- Holds the porcelain housing of an outdoor surge arrester in cement, closes it below, and carries it on three feet. 2,000 a year.
- Datum: the axis and the cup's floor, inside.
- Porcelain: 155 mm across, give or take 3% as fired, seat 3 above the floor, with a ring of 120 to 130 diameter standing on the floor. A gasket of 130 to 144 seals there. Cement wants a gap of 5 to 13 and an open top; the porcelain's keying grooves end 51 above the floor.
- Gas outlet in the centre: at least 3,500 mm², closed by a soldered foil 80 across.
- Three M5 weld studs on radius 48.5.
- M5 sealing screw on radius 50, fitted from below.
- A gas pan, rim radius 83, is joined underneath.
- Feet: flat upright wings, tangent to radius 91, from 2 to 51 above the floor.
- In a fault, 10 bar inside and 19 kN pulling the porcelain out.

The cup must grip cement inside and offer the feet something to weld to outside. Two rolled beads do both. They rise 3 mm from a wall of 85 inside radius, so the cement keys into them, and their crests reach radius 91, where the wings touch.

A wall of 83 inside radius would leave 5.5 mm round a porcelain of 155, enough to pour, but only 3.2 round one fired 3% large, 1.8 less than the cement wants. At 85 the wall leaves 5.2 round the largest porcelain, and beads that rise 3 instead of 5 keep the crests at radius 91. At 62 high overall, the cup covers all of the porcelain's keying grooves.

I spin it from one blank of 3 mm S355 and roll the beads on a split mandrel, so wall and floor have no seam to leak. The 70 mm hole gives 3,850 mm² for gas and leaves the foil a 5 mm rim for solder. The floor stays flat under gasket and stop ring.

The port is tapped M5 straight into the floor, nearly four threads. At 10 bar this floor may dish permanently, which is acceptable in a unit that is then scrapped.

The part in build123d (millimetres):

```python
"""Base cup. z = 0 is the floor's underside, 3 below the datum, which is the floor's inside; +z is up."""

from build123d import *

CUP_R, CUP_T, CUP_CORNER = 88, 3, 3  # leaves 5 for cement round a porcelain fired 3% large
BEAD_Z, BEAD_PITCH, BEAD_RISE = 12, 25, 3  # crests at radius 91, where the feet touch
VENT_D = 70
PORT_X = 50
PLUG_D = 5


def waves(r, z, rise, pitch, count=2):
    """Smooth beads (grooves, if rise is negative) up a wall of radius r, from z."""
    for start in [z + n * pitch for n in range(count)]:
        low, high = (r + rise / 2, start + pitch / 4), (r + rise / 2, start + 3 * pitch / 4)
        TangentArc((r, start), low, tangent=(0, 1))
        ThreePointArc(low, (r + rise, start + pitch / 2), high)
        TangentArc((r, start + pitch), high, tangent=(0, -1))


def cup_inside():
    """The cup's inner line, from the vent hole to the rim."""
    with BuildLine() as line:
        FilletPolyline((VENT_D / 2, CUP_T), (CUP_R - CUP_T, CUP_T), (CUP_R - CUP_T, BEAD_Z), radius=CUP_CORNER)
        waves(CUP_R - CUP_T, BEAD_Z, BEAD_RISE, BEAD_PITCH)
    return line.wire()


wall = Face(cup_inside().offset_2d(CUP_T, side=Side.RIGHT))
with BuildPart() as cup:
    with BuildSketch(Plane.XZ):
        add(wall)
    revolve(axis=Axis.Z)
    with Locations((PORT_X, 0, CUP_T)):
        Hole(PLUG_D / 2)

result = cup.part
```
